- Where it sits: on the rear of a ball nut that travels inside a 63 mm bore. The nut's flange is 58 mm across and 10 mm thick.
- Six M6 screws pass through the flange into a piston tapped 13 mm deep. They lie on a 47 mm circle, in two opposite groups of three, 45° apart within a group.
- What it does: in an overrun the nut runs back against a rubber ring, 44.45 mm outside and 25.4 mm inside. Screw heads standing on the flange would cut into the ring, so it needs a flat face to land on.
- The load on that face is estimated at 22 kN or more, if the motor keeps pushing.
- A 20 mm ball screw turns through the middle.
- Every millimetre of thickness lengthens the cylinder.
- 500 a year, greased, indoors.

The rubber ring covers radii from 12.7 to 22.2 mm, and the screws sit at 23.5, so their heads overlap it. I cover the flange with a plate and sink the heads flush in it.

A countersunk M6 head is 13.44 mm across, and 5 mm of plate takes it with metal left below. The same six screws clamp plate, nut and piston, so the plate needs no fixings of its own. At 25 mm long they pass 15 mm of plate and flange and reach 10 mm into the piston.

The plate is 62 mm across, just inside the bore. Its 22 mm hole leaves 1 mm around the ball screw. The load only presses it onto the nut's flange, so aluminium is enough: 22,000 / 1,045 mm² is about 21 MPa under the ring.

It is parted from 6061 bar, faced, then drilled and countersunk in a jig.

The part in build123d (millimetres):

```python
"""Stop plate."""

import math
from build123d import *

EDGE = 0.3
DRILL_POINT = 118
SUNK_HEAD = {6: (13.44, 4)}  # ISO 10642: head, key
NUT_CIRCLE = 47
NUT_HOLE = 6.6
NUT_TURN = 22.5  # turns the whole hole pattern, as the nut sits in the cylinder
NUT_ANGLES = [NUT_TURN + side + step for side in (0, 180) for step in (-45, 0, 45)]
PISTON_D = 62
NUT_SCREW = 6
STOP_PLATE_T, STOP_PLATE_BORE = 5, 22  # sinks the heads of the nut's screws, so that a flat face meets the rear bumper


def polar(radius, angle):
    return radius * math.cos(math.radians(angle)), radius * math.sin(math.radians(angle))


def on_circle(d, angles=(45, 135, 225, 315)):
    return [polar(d / 2, angle) for angle in angles]


NUT_HOLES = on_circle(NUT_CIRCLE, NUT_ANGLES)


def point_length(d):
    return d / 2 / math.tan(math.radians(DRILL_POINT / 2))


def half_section(points):
    """A closed outline of (radius, z), to be revolved."""
    with BuildSketch(Plane.XZ) as section:
        with BuildLine():
            Polyline(*points, close=True)
        make_face()
    return section.sketch


def ring_section(outside, bore, z0, z1, c=0):
    """The half section of a ring or, with no bore, of a disc; c chamfers its edges."""
    ro, ri = outside / 2, bore / 2
    outer = [(ro - c, z0), (ro, z0 + c), (ro, z1 - c), (ro - c, z1)] if c else [(ro, z0), (ro, z1)]
    inner = [(ri + c, z1), (ri, z1 - c), (ri, z0 + c), (ri + c, z0)] if c and bore else [(ri, z1), (ri, z0)]
    return half_section(outer + inner)


def rear_faces(points, z):
    return [Plane((x, y, z), z_dir=(0, 0, -1)) for x, y in points]


def holes(mouths, *steps, sink=0, point=False):
    """Cuts a hole of (diameter, depth) steps below each plane; sink chamfers its mouth, point leaves the drill's cone."""
    wall, top = [(0, 0)], 0
    for d, depth in steps:
        wall += [(d / 2 + sink, 0), (d / 2, -sink)] if sink and not top else [(d / 2, -top)]
        wall.append((d / 2, -depth))
        top = depth
    wall.append((0, -top - point * point_length(steps[-1][0])))
    with BuildPart(mode=Mode.PRIVATE) as cutter:
        revolve(half_section(wall), Axis.Z)
    with Locations(*mouths):
        add(cutter.part, mode=Mode.SUBTRACT)


with BuildPart() as plate:
    revolve(ring_section(PISTON_D, STOP_PLATE_BORE, 0, STOP_PLATE_T, EDGE), Axis.Z)
    holes(rear_faces(NUT_HOLES, 0), (NUT_HOLE, STOP_PLATE_T), sink=(SUNK_HEAD[NUT_SCREW][0] - NUT_HOLE) / 2)

result = plate.part
```
